Close the back of the camera's housing, but let a fingertip reach the memory card. Origin: the tilt axis; x left, u backward, w up.

The housing ends at u 21. There it is 44 wide, from w 14 to 56.5, with R2.5 upper corners. Its opening is 38.6 wide, from w 16 to 54.5. The camera's back lies at u 19, with M2 threads at x ±14, w 28. The card is pushed to latch and release. It sits at x 0, w 42 and stands 3 out of the camera. A rubber plug will shut its opening.

The housing's 2 mm floor has a slot 4 wide, open to the back. A 2.2 lead stands in it at (13.4, 12.2), and the slot behind the lead should be closed against dirt.

As the camera tilts, a battery passes 62 from the axis. 100 a year.

Plate, step and tongue come out as one piece in printed PA12, with no tool to pay for at this volume.

The outer plate is 2 thick and follows the housing's outline. A 38 × 37.9 step behind it enters the opening with 0.3 of play all round and rests on the camera's back, so two M2 screws can pull the lid tight without bending it.

The card's window is 18 across, wide enough for a fingertip. Lid and step make it 4 deep, so the card ends 1 below the outside and the plug has a wall to grip.

A tongue 3.4 wide and 6.8 long fills the floor's slot and stops 0.9 short of the lead.

The upper rear edge would swing at √(23² + 56.5²) = 61.0, only 1 from the battery. A 1.5 chamfer along top and sides brings it to 60.5.

The part in CadQuery (millimetres):

```python
"""Camera lid. Closes the housing's back and the slot behind the camera's lead; a fingertip reaches the microSD card through its window."""

import cadquery as cq

SIDES = (1, -1)
PRINTED = {2: 2.6, 3: 3.6}  # the coarse series, for sintered nylon
SHEET = 2
PLATE_W = 12
GUIDE_AT = (6, 18, 5)
GUIDE_YAW = 45
LEAD_RUN = 9.3
CABLE_NOTCH = 4
HEAD_LEADS = {"camera": (2.2, 1.1, 0), "servo": (1.5, -0.4, -1.4), "left lamp": (1.4, -0.4, 1.4), "right lamp": (1.4, -1.5, 0)}  # diameter, and place right of and above the bundle's middle
CAM_HALF = 22
CAM_REAR = 21
CAM_TOP = 56.5
CAM_EDGE = 2.5
CAM_BOTTOM = PLATE_W + SHEET
CAM_WALL = 2
CAM_PLAY = 0.3
LID_T = 2
SWING_ROOM = 1.5
MODULE_HALF = 19
MODULE_REAR = 19
LID_SCREWS = [(s * 14, 28) for s in SIDES]
CARD_W = 42
CARD_WINDOW = 18


GUIDE = cq.Location(GUIDE_AT, (0, 0, 1), GUIDE_YAW)  # where the leads are held, below the housing; y runs along them
CABLE_X, CABLE_U, _ = (GUIDE * cq.Location((HEAD_LEADS["camera"][1], -LEAD_RUN, 0))).toTuple()[0]  # where the camera's lead comes down
MODULE_BOTTOM = CAM_BOTTOM + CAM_WALL
MODULE_TOP = CAM_TOP - CAM_WALL - CAM_PLAY


lid = (
    cq.Workplane("XZ", origin=(0, CAM_REAR, (CAM_BOTTOM + CAM_TOP) / 2))
    .rect(2 * CAM_HALF, CAM_TOP - CAM_BOTTOM)
    .extrude(-LID_T)
    .edges("|Y and >Z")
    .fillet(CAM_EDGE)
    .faces(">Y")
    .edges("not <Z")
    .chamfer(SWING_ROOM)  # swings past the battery
)

plug = (
    cq.Workplane("XZ", origin=(0, CAM_REAR, (MODULE_BOTTOM + MODULE_TOP + CAM_PLAY) / 2))
    .rect(2 * MODULE_HALF, MODULE_TOP - MODULE_BOTTOM - CAM_PLAY)
    .extrude(CAM_REAR - MODULE_REAR)
    .edges("|Y")
    .fillet(2)
)

tongue = cq.Workplane("XY", origin=(CABLE_X, CABLE_U + 2, CAM_BOTTOM)).box(
    CABLE_NOTCH - 2 * CAM_PLAY, CAM_REAR - CABLE_U - 2, CAM_WALL - CAM_PLAY, centered=(True, False, False)
)

result = (
    lid.union(plug)
    .union(tongue)
    .copyWorkplane(cq.Workplane("XZ"))
    .pushPoints(LID_SCREWS)
    .hole(PRINTED[2])
    .pushPoints([(0, CARD_W)])
    .hole(CARD_WINDOW)
)
```
